- What it does: supports a standing deck between its rear leg and the front cross-member.
- Datum: the rear leg's axis, at the deck's underside. The leg is steel, 101.6 mm across, and ends at that level.
- The cross-member's rear face is 523.3 mm ahead. It is a steel tube, 31.75 mm square and level with the leg's top. Its corners have a radius of 5 mm, so the middle 21.75 mm of the face is flat.
- The deck, 6.35 mm steel plate, lies on top along the whole length.
- Load: one foot of a lifter under full load, 1,900 N, anywhere along it.
- Indoor air, some sweat.
- Yearly need: 480.

Between leg and cross-member about 475 mm is free. A foot at mid-span gives 1,900 × 475 / 4 = 226 N m. Square tube of 31.75 x 2.5 mm takes that at about 94 MPa, without counting the deck, so S235 has a factor of 2.5. The height equals the cross-member's, so the front end butts on the flat of its rear face and both tops lie level under the plate. The top and bottom walls meet the cross-member's rounded corners, with a gap of 0.7 mm at their inside and 5 mm at their outside. Weld fills both grooves, and the upper one is ground flush before the deck goes on.

The front end is sawn square. The rear end gets a saddle of 50.8 mm radius, only 2.5 mm deep on so narrow a tube. Both ends are closed by their neighbours and the top by the deck, so the 4 mm vent is in the underside, 80 mm from the leg's axis. Powder coat follows the welding.

CAD program (CadQuery, mm):

```python
"""Bearer. Its x runs forward from the rear leg's axis, its z up from the tube's mid-height, 15.875 mm below the deck's underside."""

import cadquery as cq

WALL, CORNER = 2.5, 5  # wall and corner radius of the tubes
POST_D = 101.6
VENT_D, VENT_AT = 4, 80  # lets the air out of the closed tube during welding
MIDDLE_Y = 555
TIE_W = 31.75
BEARER_SPAN, BEARER_EAR = MIDDLE_Y - TIE_W, 47


def box_tube(w, h, start, end, wall=WALL, corner=CORNER):
    plane = cq.Workplane("YZ", origin=(start, 0, 0))
    outer = plane.rect(w, h).extrude(end - start).edges("|X").fillet(corner)
    bore = (
        plane.rect(w - 2 * wall, h - 2 * wall)
        .extrude(end - start)
        .edges("|X")
        .fillet(corner - wall)
    )
    return outer.cut(bore)


def cope(body, d):
    """Cuts the saddle in which a tube of diameter d lies."""
    return body.cut(cq.Workplane("XY").circle(d / 2).extrude(POST_D, both=True))


def vent(body, at=VENT_AT):
    return body.cut(cq.Workplane("XY", origin=(at, 0, 0)).circle(VENT_D / 2).extrude(-POST_D))


bearer = box_tube(TIE_W, TIE_W, BEARER_EAR, BEARER_SPAN)
bearer = cope(bearer, POST_D)
bearer = vent(bearer)

result = bearer
```
